A status light runs round the end of a robot arm, and this part covers its LED strip and lets the light out evenly. Distances are from the tool flange's face, back along the arm. The metal body has a seat 82 mm in diameter from 6.5 to 13 mm, ending at a shoulder where the body grows to 86 mm. The LED strip lies in a groove in that seat and reaches 81 mm in diameter. The part goes on from the flange's side, past a 63 mm spigot. It sees cleanroom wiping and light knocks but no working load; 80 a year are wanted.

Light has to pass through, and wiping cloths shouldn't catch. A plain ring of opal acrylic does both, turned from tube. Opal scatters the light, where clear acrylic would show each LED as a dot. But the ring's outside is only 2.5 mm from the strip, too near to blend LEDs that sit far apart, so the strip has to be a dense one, with its LEDs at most about 2.5 mm apart. Whether the light is then even has still to be seen on a lit sample. Cleanrooms are often wiped with alcohol, which crazes acrylic that turning has left under stress, so the ring is annealed at about 80 °C before it is glued on. At 80 a year a mould wouldn't pay for so simple a shape.

The outside is 86 mm, flush with the body behind it. The bore is 82.1 mm, which leaves 0.1 mm on the diameter for the glue and for sliding it on. The wall is therefore just under 2 mm. The ring is 6.5 mm long and fills the seat from its shoulder to its front edge. It clears the LED strip by about 0.5 mm all round.

All edges have a 0.3 mm chamfer, since a sharp acrylic edge chips. There are no screw holes: the ring carries no load, so glue on the seat holds it.

The part in CadQuery (millimetres):

```python
"""Light ring. z = 0 is the tool flange's face, and the arm lies toward -z, so the brief's distances are negative here."""

import cadquery as cq

RING_D = 88
NECK_D = RING_D - 2
LIGHT_RING = (82, -13, -6.5)


def make_ring(outer, inner, low, high, edge):
    return (
        cq.Workplane("XY", origin=(0, 0, low))
        .circle(outer / 2)
        .circle(inner / 2)
        .extrude(high - low)
        .edges("%CIRCLE")
        .chamfer(edge)
    )


result = make_ring(NECK_D, LIGHT_RING[0] + 0.1, *LIGHT_RING[1:], 0.3)
```
